Twelve long studs clamp the compressor's wheels to the rotor's mid section, and friction between the wheels then carries the torque. Each stud must hold 2.6 MN while the rotor turns at 3,000 rpm.

Start from the mid section's front face. Going in, there is a 92 mm socket, 80 mm deep, and then 140 mm of M90 x 6 thread, all at radius 420 mm. Going out, the stud passes wheels with 93 mm holes at radius 419.5 mm. An M90 nut, 72 mm high, bears 3,470 mm from the face. The tensioner grips about 100 mm of thread beyond the nut. A fixed flange stands at 3,715 mm.

The wheels are slid over the standing studs while 100 K warmer. In service the stud's inner end reaches 480 °C and its outer end stays at outside temperature. We use 144 a year.

What loads this stud most, besides its tension, is its own weight at speed: 52 kg/m x 0.42 m x (314 rad/s)² = 2.2 MN on every metre. No slender stud could span that. The shank is therefore thicker than the thread, at 91.9 mm, and rests on the wheels' holes all along, with only 0.05 mm to close. Over the warm wheels' holes it still has about 0.5 mm all round.

The stud is 3,845 mm long: 200 mm in the mid section, 3,470 mm to the nut's seat and 175 mm beyond it, which leaves 103 mm for the tensioner. In the mid section 120 mm of thread engages, and 50 mm of full shank fits the socket and centres the stud.

The tension makes 2.6 MN / 5,590 mm² = 465 MPa in the thread. H13 at 40 HRC still yields at about 800 MPa at 480 °C. The stud is turned, hardened and ground. It stretches by 6.6 mm, so slight settling of the faces costs little clamping force.

The part in CadQuery (millimetres):

```python
"""Compressor tie bolt. x runs outward along its axis from its inner end, which lies 200 mm inside the mid section's front face."""

import cadquery as cq

TIE_D = 90
TIE_SOCKET_D = 92
TIE_SHANK_D = TIE_SOCKET_D - 0.1  # fitted in the mid section only
TIE_SOCKET, TIE_ENGAGED, TIE_THREADS, TIE_PROUD = 80, 120, (140, 200), 175
TIE_CREST_D = TIE_D - 0.1  # ISO 965, class 6g
STACK_FRONT, DRUM_FRONT, DRUM_REAR, STACK_REAR = 3540, 95, -1570, -3620
RETAINER_T = 25

TIE_SUNK = TIE_SOCKET + TIE_ENGAGED
TIE_LENGTH = {"Compressor": STACK_FRONT + RETAINER_T - DRUM_FRONT + TIE_SUNK + TIE_PROUD, "Turbine": DRUM_REAR - STACK_REAR + TIE_SUNK + TIE_PROUD}


def tie_threads(stack):
    """From and to: in the mid section, and under the nut."""
    return [(0, TIE_THREADS[0]), (TIE_LENGTH[stack] - TIE_THREADS[1], TIE_LENGTH[stack])]


def tie_section(stack):
    ((_, sunk), (nut, end)), r = tie_threads(stack), TIE_CREST_D / 2
    return [(0, 0), (0, r - 5), (5, r), (sunk, r), (sunk + 10, TIE_SHANK_D / 2), (nut - 10, TIE_SHANK_D / 2), (nut, r), (end - 5, r), (end, r - 5), (end, 0)]


stack = "Compressor"

stud = (
    cq.Workplane("XY")
    .polyline(tie_section(stack))
    .close()
    .revolve(360, (0, 0, 0), (1, 0, 0))
)

result = stud
```
